This link hangs at the back of a balanced microscope arm, joins two pivots and carries a sliding weight.

Datum: upper pivot axis and the front bearing face; depths run to the rear.
- Lower pivot: 1,235 mm below. At each pivot two ball bearings, 20 × 42 × 12, with outer faces at depths 0 and 38.
- Profile rail for the weight: 300 long, centred 1,030 below, on a face at depth 62. Five M6 screws at 60 pitch.
- Stepper, 42 square and 48 long: axis 38 to one side at depth 30, front face 885 below, looking down. Its bracket stands on a floor at depth 54, held by two M4 screws from behind.
- The screw's nut block, 24 wide and 14 high, reaches through to the weight and travels 180 mm, from 955 to 1,135 below.

The weight is 33 kg, its centre about 55 mm behind the rail face. The lower pin pulls with about 750 N. A flat plate closes the front. 300 a year.

Weight and pin pull the upper end with 1.2 kN on 1,100 mm², about 1 MPa. The weight's overhang adds 324 N × 0.09 m / 5,200 mm³ = 6 MPa. Room for the drive sets the size, not strength.

Above, the link is 72 mm wide. From 690 mm down it widens to 138 mm, because the stepper sits 38 mm off centre and needs 59 mm on that side. The depth grows from 40 to 62 mm on the way, which gives the motor its room behind the front plate.

I sand-cast it in A356 as an open channel with side walls 7 mm thick at the front, which the draft thins to 6 mm at the floor. The open front lets the core out and the drive in. Milling finishes the front, the rail face, the bearing seats and the floor under the motor bracket. A floor left as cast can lie 1 mm too high or low, which bends the screw when the nut is at its top, 70 mm from the motor. So the casting has 2 mm of stock there, and a 20 mm cutter, through the open front, takes it down to depth 54, parallel to the rail face, 46 mm wide and 20 mm high round the bracket's foot. The rail wall is 8 mm thick and fully threaded for M6. A slot 28 mm wide and 204 mm long lets the nut block travel. Eight M4 threads hold the closing plate.

The model, in CadQuery:

```python
"""Rear link. z runs up from the upper pivot axis and y to the rear; the front bearing face, depth 0, lies at y = 216."""

import math
import cadquery as cq

WEIGHT2_TRAVEL = (-178, 2)
LEVER_UP = 855
LEVER_DOWN = 380
REAR_W, REAR_WIDE, REAR_STEP, REAR_FRONT, REAR_SEAT, REAR_BACK = 72, 138, -690, 216, 254, 278
REAR_SCREWS = [(x, z) for z, w in ((-60, 27), (-480, 27), (-720, 58), (-1170, 58)) for x in (-w, w)]
WEIGHT2_Z = -1030
CARRIAGE2_UP = 73
SCREW2_X = -38
MOTOR2_Z = -885
RAIL_LENGTH = 300
PITCH = {2: 0.4, 3: 0.5, 4: 0.7, 5: 0.8, 6: 1, 8: 1.25, 10: 1.5, 16: 2}
CLEAR = {2: 2.4, 3: 3.4, 4: 4.5, 5: 5.5, 6: 6.6, 8: 9, 10: 11}
SUNK_HEAD = 2.24
DRILL_TIP = 0.3
LEAD_IN = 0.5
SNUG = 0.02
REAR_LENGTH = LEVER_UP + LEVER_DOWN
REAR_FLOOR = REAR_BACK - 8
LUG2_Z = WEIGHT2_Z + CARRIAGE2_UP
BRACKET_FEET = [(-7, 0), (7, 0)]
RAIL_HOLES = [60 * k + 30 - RAIL_LENGTH / 2 for k in range(RAIL_LENGTH // 60)]


def block(x0, x1, y0, y1, z0, z1):
    return cq.Workplane("XY").box(x1 - x0, y1 - y0, z1 - z0, centered=False).translate((x0, y0, z0))


def across(y):
    """A workplane square to y, with x and z as its axes; negative extrusions run to the rear."""
    return cq.Workplane("XZ", origin=(0, y, 0))


def tapped(m, depth):
    """A blind thread with its deeper core hole."""
    core, bottom = round(m - PITCH[m], 1), depth + 3 * PITCH[m]
    return (
        cq.Workplane("XY", origin=(0, REAR_FRONT, 0))
        .polyline([(0, 0), (m / 2, 0), (m / 2, depth), (core / 2, depth), (core / 2, bottom), (0, bottom + DRILL_TIP * core)])
        .close()
        .revolve(360, (0, 0), (0, 1))
    )


def rear_outline(g):
    a, b, end = REAR_W / 2 - g, REAR_WIDE / 2 - g, -REAR_LENGTH - 40 + g
    side = [(a, 36 - g, 30 - g), (a, REAR_STEP - g, 4 + g), (b, REAR_STEP - g, 10 - g), (b, end + 60, 20), (30 - g / 2, end, 20)]
    corners = side[::-1] + [(-x, z, r) for x, z, r in side]
    outline = cq.Sketch().polygon([c[:2] for c in corners + corners[:1]])
    for x, z, r in corners:
        outline = outline.vertices(cq.selectors.NearestToPointSelector((x, z, 0))).fillet(r).reset()
    return outline


def rear_depth(g):
    """The link seen from the side, as (y, z): it deepens toward the step."""
    return (
        cq.Workplane("YZ", origin=(-80, 0, 0))
        .polyline([(150, 60), (REAR_SEAT + 2 - g, 60), (REAR_SEAT + 2 - g, -40), (REAR_BACK + 2 - g, REAR_STEP), (REAR_BACK + 2 - g, -1300), (150, -1300)])
        .close()
        .extrude(160)
    )


# the outside, with 1 degree of draft toward the rear
front, back = REAR_FRONT - 2, REAR_BACK + 4
outer = rear_outline(0).wires().val()
inner = outer.offset2D(-(back - front) * math.tan(math.radians(1)), "intersection")[0]
drafted = cq.Solid.makeLoft([outer.translate((0, 0, -front)), inner.translate((0, 0, -back))])
casting = cq.Workplane(obj=drafted.rotate((0, 0, 0), (1, 0, 0), 90)).intersect(rear_depth(0))

# the hollow
core = across(REAR_FRONT - 20).placeSketch(rear_outline(7)).extrude(-(REAR_BACK - REAR_FRONT + 20)).intersect(rear_depth(10))
core = (
    core.edges()
    .filter(lambda e: min(v.Y for v in e.Vertices()) > REAR_FRONT and abs(e.Center().x) > 1 and e.Center().z < -40)
    .fillet(2.5)
)
for z0, z1 in ((-30, 40), (-REAR_LENGTH - 45, -REAR_LENGTH + 32)):
    core = core.cut(block(-70, 70, REAR_FRONT - 2, REAR_BACK, z0, z1))
core = core.cut(
    across(REAR_FRONT - 2)
    .pushPoints([(x + math.copysign(5, x), z) for x, z in REAR_SCREWS])
    .slot2D(22, 12)
    .extrude(-(REAR_BACK - REAR_FRONT + 2))
)
# machining stock under the motor bracket, out to the side wall
stock_x0, stock_x1 = -REAR_WIDE / 2, SCREW2_X + 13
core = core.cut(
    across(REAR_FLOOR - 2)
    .center((stock_x0 + stock_x1) / 2, MOTOR2_Z - 4)
    .slot2D(stock_x1 - stock_x0 + 18, 18)
    .extrude(-(REAR_BACK - REAR_FLOOR + 2))
)
core = core.union(
    across(REAR_SEAT)
    .center(SCREW2_X, LUG2_Z + sum(WEIGHT2_TRAVEL) / 2)
    .rect(28, WEIGHT2_TRAVEL[1] - WEIGHT2_TRAVEL[0] + 24)
    .extrude(-(REAR_BACK + 20 - REAR_SEAT))
    .edges("|Y")
    .fillet(5)
)

link = casting.cut(core)
link = link.cut(block(-80, 80, REAR_FRONT - 3, REAR_FRONT, -1300, 60))
link = link.cut(block(-80, 80, REAR_BACK, REAR_BACK + 3, -1300, 0))
# the motor bracket's seat, milled parallel to the rail face
link = link.cut(across(REAR_FLOOR - 4).center(SCREW2_X, MOTOR2_Z - 4).slot2D(46, 20).extrude(-4))

# pivot bores: a bearing seat with a lead-in at each end
r = (42 - SNUG) / 2
pivot = (
    cq.Workplane("XY")
    .polyline([
        (0, REAR_FRONT),
        (r + LEAD_IN, REAR_FRONT),
        (r, REAR_FRONT + LEAD_IN),
        (r, REAR_FRONT + 12),
        (17, REAR_FRONT + 12),
        (17, REAR_SEAT - 12),
        (r, REAR_SEAT - 12),
        (r, REAR_SEAT - LEAD_IN),
        (r + LEAD_IN, REAR_SEAT),
        (26, REAR_SEAT),
        (26, REAR_SEAT + 30),
        (0, REAR_SEAT + 30),
    ])
    .close()
    .revolve(360, (0, 0), (0, 1))
)
for z in (0, -REAR_LENGTH):
    link = link.cut(pivot.translate((0, 0, z)))

thread = tapped(4, 8)
for x, z in REAR_SCREWS:
    link = link.cut(thread.translate((x, 0, z)))

# holes from the rear face, placed as (z, x)
rear_face = cq.Workplane("ZX", origin=(0, REAR_BACK, 0))
link = link.copyWorkplane(rear_face).pushPoints([(WEIGHT2_Z + z, 0) for z in RAIL_HOLES]).hole(6, 8)
link = (
    link.copyWorkplane(rear_face)
    .pushPoints([(MOTOR2_Z - 4, SCREW2_X + x) for x, _ in BRACKET_FEET])
    .cskHole(CLEAR[4], SUNK_HEAD * 4, 90, depth=8)
)

result = link
```
